Carries the left edge of a pull-out writing board in a desk pedestal and ties the desktop down.

- Datum: the pedestal side's inner face (x), the rear of the front drawer rail (y, rearward), the desktop's underside (z, downward).
- Board: 18 mm thick, lower face at z = 22.5, edge at x = 36. It slides along y. Pushed home, its wider nose must stop at y = 0.
- Pulled out and loaded, the board's rear presses up here with about 82 N.
- Desktop: solid wood, 19 mm thick, fixed from below. Its grain runs across the desk, so it moves 1.5% along y; it must be held fast near the front.
- Room: a drawer passes below z = 49; the pedestal's back is at y = 618.
- Hidden, in a heated room; 60 a year.

One oak bar, 45 x 46 x 614 mm, serves as both runner and desktop cleat. It stays unvarnished because it is hidden and the board runs on it.

The groove is 19 high and 10 deep. It gives the 18 mm board 1 mm in height and holds 9 mm of its edge. Only 4 mm of wood lies above the groove, but the desktop backs it against the 82 N. The bar's front end is the nose's stop.

The side screws pass below the groove, through the thicker lip. For the desktop there is a round hole at y = 64 and a slot 18 long at y = 519. Over those 455 mm the top moves 6.8 mm, and a 4.2 mm screw has 6.9 mm each way. Both are counterbored from below to leave 19 mm under the screw head.

The part in CadQuery (millimetres):

```python
"""Left board guide. Here y = 0 lies 289 mm behind the rear of the front drawer rail, and z points up from the desktop's underside."""

import cadquery as cq

T = 19  # 3/4 in: frames, tops and thick plywood
RUN = 0.5
CLEAR = 4.5
HEAD_ROOM = 11
FRONT = -333
BACK = 343
MID = (BACK + FRONT) / 2
DESK_Z = 762
UNDER_Z = DESK_Z - T
RAIL_H, RAIL_D = 26, 44
RAIL_ZS = (160, 465, 598, 707)
BACK_Y = BACK - 11  # middle of the back panels
BOARD_T = 18
BOARD_Y, BOARD_Z = FRONT + RAIL_D, RAIL_ZS[-1] + RAIL_H / 2 + RUN
GUIDE_W, GUIDE_H, GUIDE_LIP = 45, 46, 10  # the guides are also the desktop's cleats
GUIDE_Y = (BOARD_Y, BACK_Y - 7)
GUIDE_SCREWS, GUIDE_SCREW_Z = (-170, 170), 708
FAST_Y, SLOT_Y, SLOT_L = -225, 230, 18
TOP_SCREW_IN = 20

guide_l = GUIDE_Y[1] - GUIDE_Y[0]
groove_h = BOARD_T + 2 * RUN
groove_z = BOARD_Z + BOARD_T / 2 - UNDER_Z - groove_h / 2

groove = (
    cq.Workplane("XY")
    .box(GUIDE_LIP, guide_l, groove_h, centered=False)
    .translate((GUIDE_W - GUIDE_LIP, GUIDE_Y[0], groove_z))
)

top = cq.Workplane("XY")
bottom = cq.Workplane("XY", origin=(0, 0, -GUIDE_H))
side = cq.Workplane("YZ", origin=(GUIDE_W, 0, 0))

result = (
    cq.Workplane("XY")
    .box(GUIDE_W, guide_l, GUIDE_H, centered=False)
    .translate((0, GUIDE_Y[0], -GUIDE_H))
    .cut(groove)
    # countersunk screws through the side
    .copyWorkplane(side)
    .pushPoints([(MID + y, GUIDE_SCREW_Z - UNDER_Z) for y in GUIDE_SCREWS])
    .cskHole(CLEAR, 8, 90)
    # desktop screws: a round hole in front, a slot behind
    .copyWorkplane(top)
    .pushPoints([(TOP_SCREW_IN, FAST_Y)])
    .hole(CLEAR)
    .copyWorkplane(bottom)
    .pushPoints([(TOP_SCREW_IN, FAST_Y)])
    .circle(HEAD_ROOM / 2)
    .cutBlind(GUIDE_H - T)
    .copyWorkplane(top)
    .pushPoints([(TOP_SCREW_IN, SLOT_Y)])
    .slot2D(SLOT_L, CLEAR, 90)
    .cutBlind(-T)
    .copyWorkplane(bottom)
    .pushPoints([(TOP_SCREW_IN, SLOT_Y)])
    .slot2D(SLOT_L - CLEAR + HEAD_ROOM, HEAD_ROOM, 90)
    .cutBlind(GUIDE_H - T)
)
```
